Please design the piece that stands the satellite receiver's mast on the drone's roof. The receiver contains a compass, so it has to sit high above the power electronics, and nothing magnetic may be near it.

Take the roof's top surface as zero. The mast is a carbon tube, 4 mm outside and 82 mm long, and its upper end must stand 103 mm above the roof. The roof is nylon, 4 mm thick here over an 18 mm circle, with a 4.5 mm hole in the centre. An M4 × 12 screw comes up through that hole from inside. A lead passes through the roof 27 mm from the centre; leave it free.

The receiver weighs 24 g. A 3 g landing makes that 0.7 N, about 105 mm up. Fifty a year, dry outdoor use.

The tube's length and height fix where it ends: 103 − 82 = 21 mm above the roof. The foot therefore rises to 39 mm and holds the tube in a bore 18 mm deep, over four times its diameter. The bore is 4.1 mm, which leaves 0.1 mm for adhesive.

I turn it from 6061-T6 bar, which doesn't disturb the compass. The stem is 10 mm across. A flange 16 mm wide and 2 mm thick spreads the load on the nylon and stays within the thick circle.

The screw enters 12 − 4 = 8 mm, so the M4 thread from below is 9.5 mm deep. Its core hole ends at 11.6 mm, which leaves 9.4 mm of solid metal under the tube.

The part in CadQuery (millimetres):

```python
"""Mast foot."""

import cadquery as cq

PITCH = {2: 0.4, 2.5: 0.45, 3: 0.5, 4: 0.7, 5: 0.8, 8: 1.25}  # ISO metric coarse
BOND = 0.1  # play on the diameter of a bonded tube
MAST_FOOT_D = 10
MAST_FOOT_H = 39
MAST_D = 4
MAST_SEAT = 18


def tapped(body, size, depth):
    """A blind thread from the body's workplane; its core hole goes three pitches further."""
    return body.cboreHole(size - PITCH[size], size, depth, depth + 3 * PITCH[size])


foot = (
    cq.Workplane("XY")
    .circle(16 / 2)
    .extrude(2)
    .faces(">Z")
    .edges()
    .chamfer(0.5)
    .faces(">Z")
    .workplane()
    .circle(MAST_FOOT_D / 2)
    .extrude(MAST_FOOT_H - 2)
    .faces(">Z")
    .edges()
    .chamfer(1.5)
    .faces(">Z")
    .workplane()
    .hole(MAST_D + BOND, MAST_SEAT)
)
foot = tapped(foot.faces("<Z").workplane(), 4, 9.5)

result = foot
```
